Two white 3 mm lamps shine forward from the nose of a small drone. This part closes the nose in front of them. It should look dark when they are off and spread their light when they are on.

Datum: centreline, the nose's floor, and the foremost point of the groove's front face; x across, y aft, z up.

- The floor has a groove 1.6 wide, measured fore and aft, that sweeps back by 14.5° to both sides. In front of it is a kerb 1.0 high; behind it are ribs 2.8 high at x ±6 and ±20.
- The roof, fitted last from above, has its underside at about z 12.4 in the middle and z 7 at the sides. The side walls are about 55 apart.
- Two ribs under the roof back the part at x ±7, above z 9.5.
- The lamps sit at x ±13, z 4.9. Their tips are at y 6.8.
- No screws or glue in front. 100,000 a year.

Polycarbonate suits a window at the very front: it is clear, it can be tinted smoke, and it takes knocks better than acrylic. It is injection moulded, because the face carries a pattern.

The lens is a bent plate 1.4 mm thick fore and aft (1.36 mm square to its faces), which leaves 0.1 mm on each side in the groove. It fills the nose up to about 0.1 mm under the roof, so the roof traps it without fasteners.

The bend also keeps it upright. Its ends stand about 7 mm behind the middle, so to tip forward they would have to rise into the roof.

Crossed V-grooves at 1.8 mm pitch break up the two bright spots. They leave flats of about 1.1 mm between them, over a third of the face, through which the lamps would show. So the polycarbonate must be tinted smoke, which hides them when they are off. The grooves are at most 0.3 mm deep, which leaves about 1 mm of plate behind them.

CAD program (FreeCAD, mm):

```python
"""Nose lens, drawn in the drone's own coordinates: the brief's datum lies at (0, -78.5, 33.5).

The brief's roof is the front of the drone's top shell, whose inside trims the lens.
"""

import math
import FreeCAD as App
import Part
from FreeCAD import Vector

WALL = 1.0
SKIN = 1.12
SEAM = 0.05
CROWN_AXIS_Z = -28
CROWN = [(-84, 45.6), (-70, 49.5), (-55, 50.6), (-41, 50.3), (-22, 49), (-2, 47.6), (18, 45.4), (34, 42.4), (47, 38.7), (56, 35.3)]
DECK_STEP = 0.7
SKIRT = [(0, -77.8, 10), (28.9, -71.9, 10), (30.8, -42, 10), (30.8, -18.7, 10), (20.7, -8.8, 10), (19.2, 48.4, 10), (0, 52.4, 10)]
SHOULDER = [(0, -77.3, 41), (28.4, -71.4, 40.8), (30.4, -42, 37.8), (30.4, -19, 37.8), (20.1, -9.5, 40.8), (18.2, 46.4, 35.6), (0, 49.2, 35.6)]
BEVEL = [(0, -77, 52), (22.4, -73, 46.6), (23.4, -42, 48.4), (24.4, -16, 46.2), (17.4, -8, 47), (14.8, 45.6, 40.6), (0, 47.6, 42)]
LENS_TIP_Y, LENS_SWEEP, LENS_THICK, LENS_PITCH = -78.4, 14.5, 1.4, 1.8
NOSE_FLOOR_Z = 32.3
FLOOR = 1.2


def lean(height, angle):
    return abs(height) * math.tan(math.radians(angle))


def both(half):
    """A half outline, completed with its mirror image."""
    return [*half, *[(-p[0], *p[1:]) for p in half[::-1] if p[0]]]


def inset(points, by):
    """A polygon with each side moved inward."""
    turn = math.copysign(1, sum(a[0] * b[1] - b[0] * a[1] for a, b in zip(points, [*points[1:], points[0]])))
    moved = []
    for k, p in enumerate(points):
        before, after = points[k - 1], points[(k + 1) % len(points)]
        a = Vector(p[0] - before[0], p[1] - before[1], 0).normalize()
        b = Vector(after[0] - p[0], after[1] - p[1], 0).normalize()
        scale = turn * by / (1 + a.dot(b))
        moved.append((p[0] - (a.y + b.y) * scale, p[1] + (a.x + b.x) * scale, *p[2:]))
    return moved


def prism(points, height):
    """A polygon raised straight up."""
    return Part.Face(Part.makePolygon([*points, points[0]])).extrude(Vector(0, 0, height))


def crown(drop=0):
    """All that lies under a crown."""
    points = [Vector(0, y, z - drop) for y, z in CROWN]
    line = Part.BSplineCurve()
    line.interpolate(points)
    rest = Part.makePolygon([points[-1], Vector(0, CROWN[-1][0], CROWN_AXIS_Z), Vector(0, CROWN[0][0], CROWN_AXIS_Z), points[0]])
    face = Part.Face(Part.Wire([line.toShape(), rest]))
    base, axis = Vector(0, 0, CROWN_AXIS_Z), Vector(0, 1, 0)
    face.rotate(base, axis, -70)
    return face.revolve(base, axis, 140)


def ring(half, wall, z=None, ahead=5):
    """A closed outline with an arc at nose and tail; ahead draws the nose out."""
    p = [Vector(q[0], q[1], q[2] - 0.41 * wall if z is None else z) for q in inset(both(half), wall)]
    n = len(half) - 1
    p[0] = p[0] + Vector(0, -ahead, 0)
    for a, b in ((1, 2), (-1, -2)):
        p[a] = p[a] + (p[a] - p[b]).normalize() * ahead
    right = [Part.makeLine(p[k], p[k + 1]) for k in range(1, n - 1)]
    left = [Part.makeLine(p[k], p[k + 1]) for k in range(n + 1, 2 * n - 1)]
    nose = Part.Arc(p[-1], p[0], p[1]).toShape()
    tail = Part.Arc(p[n - 1], p[n], p[n + 1]).toShape()
    return Part.Wire([nose, *right, tail, *left])


def lens_slab(front, back, low=25, high=55):
    """A plate swept back to both sides of the nose, between two depths behind the lens's face."""
    face = [(x, LENS_TIP_Y + lean(x, LENS_SWEEP)) for x in (-34, 0, 34)]
    points = [Vector(x, y + front, low) for x, y in face] + [Vector(x, y + back, low) for x, y in face[::-1]]
    return prism(points, high - low)


def make_nose_lens():
    foot = NOSE_FLOOR_Z + FLOOR + SEAM
    wall = WALL + 0.12
    skin = wall * SKIN / WALL
    sides = Part.makeLoft([ring(SKIRT, skin, 10), ring(SHOULDER, skin), ring(BEVEL, wall), ring(BEVEL, wall + 0.2, 58)], True, True)
    lens = lens_slab(0, LENS_THICK, foot).common(sides).common(crown(wall + DECK_STEP))

    # Prisms: crossed grooves in the face
    tip = Vector(0, LENS_TIP_Y, 30)
    upright = []
    for side in (1, -1):
        along = Vector(side, lean(1, LENS_SWEEP), 0).normalize()
        inward = Vector(-side * along.y, side * along.x, 0)
        for s in (LENS_PITCH * k for k in range(1, 15)):
            upright.append(prism([tip + along * u + inward * v for u, v in ((s - 0.5, -0.1), (s + 0.5, -0.1), (s, 0.3))], 20))
    level = []
    for z in (foot + 1.9 + LENS_PITCH * k for k in range(5)):
        wires = []
        for x in (-30, 0, 30):
            y = LENS_TIP_Y + lean(x, LENS_SWEEP)
            points = [Vector(x, y + d, z + h) for d, h in ((-0.1, -0.45), (0.25, 0), (-0.1, 0.45))]
            wires.append(Part.makePolygon([*points, points[0]]))
        level.append(Part.makeLoft(wires, True, True))
    return lens.cut(upright).cut(level)


result = make_nose_lens()
Part.show(result)
```
